Two steel doors close the front of a cabinet. Design the piece above the opening that stops them and that their latches hook behind. Depths are from the cabinet's front face, heights from the ground.

- Above it runs a 40 mm tube, underside at 710, flat from depth 30.5 to 62.5. It is your support. Posts stand at both ends, 1,142 mm apart.
- Four latches, at 113, 499, 690.5 and 1,076.5 mm from the left post. With the doors shut, the backs of their housings are at depth 30.3 and their tops at 641.
- Each latch cam is 16 mm wide, has its front face at depth 34.1 and reaches up to 639. The spindles pass below 587.
- Someone tugs a locked door: 100 N per latch, forwards.

One per cabinet, 30 a year, indoors.

The housings stop at 30.3 and the cams start at 34.1, so there are 3.8 mm for whatever stands between them. A flat 3 mm strip at 30.5 to 33.5 leaves 0.2 mm in front and 0.6 behind. Its front face also begins just where the tube's underside turns flat, which gives a sound weld.

The strip hangs 80 mm, from 710 down to 630. The cams then overlap it by 9 mm and the housings by 11, and the spindles stay well clear.

It works as a short cantilever. A pull of 100 N acts about 75 mm below the weld; spread over some 165 mm of strip that is 30 MPa and 0.2 mm of give. At half the thickness it would be about 120 MPa and 1.4 mm, and a locked door would feel loose.

It is laser-cut from S235 as a plain rectangle, 1,134 mm long, with no fold or hole. At 1,142 mm, the whole distance between the posts, it would have no play at its ends, and its top corners would foul the welds that join the tube to the posts. So it stops 4 mm short of each post; the outermost cam still has over 50 mm of strip beyond it.

The part in FreeCAD (millimetres):

```python
"""Header."""

import FreeCAD as App
import Part
from FreeCAD import Vector

SKIN = 1.5
STEP_X = 1225
HIGH_Z = 750
TUBE = 40
TUBE_R = 4
XL = SKIN
XS = STEP_X - SKIN - TUBE
YF = 26.5
END_GAP = 4  # to each post: play, and room for the welds between tube and posts

# The box that a piece fills in the machine. The piece's origin is its lowest corner.
HEADER = App.BoundBox(Vector(XL + TUBE + END_GAP, YF + TUBE_R, 630),
                      Vector(XS - END_GAP, YF + TUBE_R + 3, HIGH_Z - TUBE))  # door stop and latch keeper

header = Part.makeBox(HEADER.XLength, HEADER.YLength, HEADER.ZLength)

result = header
Part.show(result)
```
